We need a piece that keeps the battery pack still in its cradle whichever way up the robot is. Take the centre of the pack's top as datum, x along the pack.

- The pack's top is 70 mm in x and 56 in y. It has crests over the cells at y = -18.5, 0 and 18.5, and valleys 2 mm deep between them. The pack weighs 300 g, so up to 3 N comes against this piece.
- Three ribs of the box's cover end 7 mm above the crests, at y = -10, 0 and 10. Each is 2.1 mm wide and 45.7 long, centred on x = 0.
- Leads up to 2.4 mm thick rise from the pack at x = 26, y = -22.5, -17.5 and 19. Stay clear of them.

The space is sealed and dry. The piece must stay on the pack while the cover is lowered blind. 20,000 a year.

The piece has to fill a 7 mm gap and keep pushing, so I cut it from 10 mm foam: closing the cover squeezes it by 30% over the middle crest, and by 10% over the valleys. The middle rib alone bears on 2.1 x 45.7 = 96 mm², so 3 N needs about 0.03 MPa, and the foam grade must give at least that at this squeeze.

In plan it is 50 x 30 mm. That reaches 2 mm past the ribs' ends and 4 mm past the outer ribs, so a pad stuck on slightly askew still catches all three. Its corner stays about 3 mm from the nearest lead. Self-adhesive sheet holds it while the cover comes down. A plain rectangle with 4 mm corners needs only a simple rule die.

The model, in build123d:

```python
"""Battery pad."""

import math
from functools import cache
from build123d import *

PAD_T = 10
BATTERY_PAD = [(-25, -15, 4), (25, -15, 4), (25, 15, 4), (-25, 15, 4)]
Z = Vector(0, 0, 1)


def outline(corners, grow=0.0, height=0.0):
    """A closed outline through corners (u, v) or (u, v, radius), grown outward."""
    points = [Vector(c[0], c[1], height) for c in corners]
    hand = math.copysign(1, sum(p.cross(q).Z for p, q in zip(points, points[1:] + points[:1])))
    bends = []
    for corner, before, here, after in zip(corners, points[-1:] + points[:-1], points, points[1:] + points[:1]):
        a, b = (here - before).normalized(), (after - here).normalized()
        here += (a + b).cross(Z) * (hand * grow / (1 + a.dot(b)))
        angle = math.atan2(a.cross(b).Z, a.dot(b))
        radius = max(corner[2] + grow * math.copysign(1, angle * hand), 0.3) if len(corner) > 2 and corner[2] else 0
        leg = radius * math.tan(abs(angle) / 2)
        bends.append((here - a * leg, a, here + b * leg, radius))
    edges = []
    for (start, way, end, radius), following in zip(bends, bends[1:] + bends[:1]):
        if radius:
            edges.append(Edge.make_tangent_arc(start, way, end))
        edges.append(Edge.make_line(end, following[0]))
    return Wire(edges)


@cache
def make_battery_pad():
    with BuildPart() as pad:
        with BuildSketch():
            make_face(outline(BATTERY_PAD))
        extrude(amount=PAD_T)
    return pad.part


result = make_battery_pad()
```
